A robot's painted nylon chest cover has a round, flat-bottomed recess, 88 mm across, that is to show a plain light-coloured emblem disc with a dark ring left visible around it. The recess is about 8 mm deep at its centre and shallower toward the top, where the chest leans back; nothing is fixed from behind, the disc carries no load but must survive a passing sleeve or hand, and three are needed a year.

Three discs a year justify no tool. The disc is printed in PA12 powder, then filled, sanded and painted white. It is the same plastic as the cover, so the two grow alike with warmth and the adhesive isn't strained.

At 66 mm diameter it leaves an 11 mm ring of the recess in view. The back is flat, which gives 34 cm² of bonding area, so it needs no pins or screws.

It is 6 mm thick. In the middle its face lies about 2 mm below the chest's surface, and toward the top it stands slightly proud. A 2 mm radius round the front edge keeps sleeves from catching there and helps the paint to cover.

The model, in CadQuery:

```python
"""Badge."""

import cadquery as cq

BADGE_D = 66

result = cq.Workplane("XY").circle(BADGE_D / 2).extrude(6).faces(">Z").edges().fillet(2)
```
